Between a worm housing and a gearhead, this part surrounds the shaft coupling. Distances run from the worm housing's face towards the gearhead.
- Worm housing: 26 mm bore, four M4 threads 12 mm deep on a 34 mm circle. In the bore, bearing outer rings end at -3 mm, with a 0.5 mm shim on them. This part must clamp them against 1.2 kN.
- Lock nut: 18 mm across, from -3 to 5 mm, turning.
- Coupling: 25 mm across, from 13 to 43 mm. Its clamp screws need a key from the side.
- Gearhead: face at 52 mm, 26 mm pilot, four M4 threads 8 mm deep on 34 mm. It must come off alone for a bake at 150 °C.
- Loads: 3.4 N m of torque, and 1.7 kg of drive hanging about 150 mm out.
- 60 a year.

Both shafts must line up, so this is one tube with a pilot at each end, turned from 6061. It is 42 mm outside with a 26 mm bore, which takes the gearhead's pilot and lets the coupling in from that end with 0.5 mm around it.

At the worm end a spigot, 25.95 mm across, reaches 2.53 mm into the housing. With the 0.5 mm shim that makes 3.03 mm in a 3 mm depth, so the screws squeeze the bearing rings by 0.03 mm. Other shims make up for tolerances. The spigot's 22 mm bore clears the lock nut.

Four milled windows, 20 x 41 mm, let the key reach the coupling. They also let the M4 screws sit inside on end walls of 6 and 5 mm, so each joint opens by itself. The four pillars left between them are 6.9 mm thick at most, as the windows cut into their inner corners. Anodising is masked at the seats.

Left open, the windows are a hazard: a finger fits through them and reaches the turning coupling, which passes 1.6 mm from the pillars' edges and pulls with about 270 N at its rim (3.4 N m at 12.5 mm). So a cover is asked of the drive's designer, and the motor must not run without it: a split band of 1 mm sheet steel, 42 mm inside and 46 mm wide, which a screw clamps round the tube from 3 to 49 mm, with the split over a pillar. The tube is plain outside, so the band seats on 3 mm beyond the windows at the worm end and 2 mm at the other. Loosened, it slides onto the gearhead, which is 40 mm across and 51.5 mm long; it goes on over the gearhead before the motor is fitted. It is moved only to reach the screws, with the motor's power off.

CAD program (OpenSCAD, mm):

```openscad
// Coupling housing. Its spigot clamps the thrust bearings' outer rings.

$fn = 96;

CLEAR_4 = 4.5;
EDGE = 0.5;
SLIP = 0.05;
HOUSING_X1 = 91;
THRUST_D = 26;
THRUST_W = 8;
THRUST_XS = [72, 80];
NUT_X = THRUST_XS[1] + THRUST_W;
SHIM_T = 0.5;
SHIM_BITE = 0.03;
SPIGOT = NUT_X + SHIM_T - SHIM_BITE - HOUSING_X1;
SPIGOT_BORE = 22;
TUBE_OD = 42;
WINDOW_X0 = 97;
WINDOW_X1 = 138;
WINDOW_W = 20;
WINDOW_R = 6;
FACE_CIRCLE = 34;
GEAR_X = 143;
GEAR_PILOT = 26;

r = TUBE_OD / 2;
pilot = (THRUST_D - SLIP) / 2;
length = GEAR_X - HOUSING_X1;
wall = WINDOW_X0 - HOUSING_X1;
eps = 0.1;

module body() {
    rotate_extrude()
        polygon([
            [SPIGOT_BORE / 2, SPIGOT], [pilot, SPIGOT], [pilot, 0], [r, 0], [r, length - EDGE],
            [r - EDGE, length], [GEAR_PILOT / 2, length], [GEAR_PILOT / 2, wall], [SPIGOT_BORE / 2, wall]
        ]);
}

module face_screws() {
    for (a = [0 : 90 : 270])
        rotate([0, 0, a])
            translate([FACE_CIRCLE / 2, 0, -eps])
                cylinder(d = CLEAR_4, h = length + 2 * eps);
}

// A slot across the whole tube, along y. A band clamped round the tube covers it whenever the coupling turns.
module window() {
    translate([0, 0, (WINDOW_X0 + WINDOW_X1) / 2 - HOUSING_X1])
        rotate([90, 0, 0])
            linear_extrude(height = 2 * (r + eps), center = true)
                offset(r = WINDOW_R)
                    square([WINDOW_W - 2 * WINDOW_R, WINDOW_X1 - WINDOW_X0 - 2 * WINDOW_R], center = true);
}

difference() {
    body();
    face_screws();
    for (a = [0, 90])
        rotate([0, 0, a])
            window();
}
```
